Design the piston for a grapple's jaw cylinder: bore 76.2 mm, 250 bar at most, 150 mm stroke.

Datum: the flat inner face of the cylinder's end cap, where the piston stops at the end of the opening stroke. In that position the shoulder of the rod lies 40 mm from the face. The rod is 38.1 mm, with its shoulder chamfered to 36.1 and an M24 × 2 end, 27 long, beyond it. The oil port is a 15 mm window in the bore, centred 17 mm from the face. Oil must get in there when the piston is at its stop, and no seal may run over the window.

The rod pushes with 114 kN and pulls with 85. Piston and rod are assembled outside the barrel and must never come loose. 300 a year.

The window reaches to 24.5 mm from the cap, so the seal groove starts at 25. In front, a nose of 50 mm diameter and 19 long meets the cap and leaves a ring of space for oil. With 85 kN it presses on the cap with about 47 MPa.

Ductile iron, turned in one chucking, keeps lands, grooves and thread true to each other. The lands are 75.9 mm, 0.15 a side smaller than the bore. A guide ring in the rear groove carries side load, so iron doesn't touch the barrel.

The M24 socket is blind, so oil can't leak along the thread. Its 22 mm bore ends flat, 6 mm short of the nose's face. The point of a common 118° drill is 6.6 mm long and would break through, so the bottom is finished with a flat-ended tool. The rod's shoulder bears on the rear face: 114,000 / 571 mm² = 200 MPa. Two 6 mm holes take a pin spanner for tightening. An M6 × 8 set screw, put in with thread locker, then locks the thread. The guide ring shuts its hole, so it can't fall out into the barrel. But the ring lies 16.6 mm above the screw, so only the thread locker keeps it tight.

CAD program (OpenSCAD, mm):

```openscad
// Piston.

$fn = 180;

eps = 0.01;

TAPE_T = 1.5;  // thickness of the guide ring's tape
BORE = 76.2;
NOSE_D = 50;
PISTON_D = 75.9;
PISTON_L = 40;
PISTON_NOSE = 19;
PISTON_SEAL = [66.2, 25, 4.5];  // floor diameter, start, width
PISTON_GUIDE = [BORE - 2 * TAPE_T, 31.5, 6.3];
ROD_THREAD = 24;
ROD_PITCH = 2;
ROD_TAP = 30;
ROD_DRILL = 34;
LOCKING_D = 6;
PISTON_LOCK_AT = PISTON_GUIDE[1] + PISTON_GUIDE[2] / 2;
SPANNER_HOLE = 6;
SPANNER_DEPTH = 5;
SPANNER_PCD = 60;

// An outside diameter with a chamfer at each end.
function barrel(d, start, end, c = 1) =
    [[d - 2 * c, start], [d, start + c], [d, end - c], [d - 2 * c, end]];

// A turned piece about Z, from points [diameter, z] in rising z.
module turned(outside) {
    rotate_extrude()
        polygon([
            [0, outside[0][1]],
            for (p = outside) [p[0] / 2, p[1]],
            [0, outside[len(outside) - 1][1]]
        ]);
}

// The ring that a turned groove removes.
module recess(seat, mouth) {
    floor_d = seat[0];
    translate([0, 0, seat[1]])
        rotate_extrude()
            translate([floor_d / 2, 0])
                square([(mouth - floor_d) / 2, seat[2]]);
}

// A stepped hole that runs from z = 0 toward -Z; steps are [diameter, depth].
module drilling(steps) {
    for (s = steps)
        translate([0, 0, -s[1]])
            cylinder(d = s[0], h = s[1] + eps);
}

PISTON_OUTSIDE = concat(
    [[NOSE_D - 2, 0], [NOSE_D, 1], [NOSE_D, PISTON_NOSE]],
    barrel(PISTON_D, PISTON_NOSE, PISTON_L, 0.5)
);
ROD_SOCKET = [[ROD_THREAD, ROD_TAP], [ROD_THREAD - ROD_PITCH, ROD_DRILL]];

module piston() {
    difference() {
        turned(PISTON_OUTSIDE);

        for (seat = [PISTON_SEAL, PISTON_GUIDE])
            recess(seat, BORE);

        translate([0, 0, PISTON_L])
            drilling(ROD_SOCKET);

        for (x = [-SPANNER_PCD / 2, SPANNER_PCD / 2])
            translate([x, 0, PISTON_L])
                drilling([[SPANNER_HOLE, SPANNER_DEPTH]]);

        // the guide ring shuts the set screw in
        translate([0, 0, PISTON_LOCK_AT])
            rotate([-90, 0, 0])
                cylinder(d = LOCKING_D, h = PISTON_D / 2 + eps);
    }
}

piston();
```
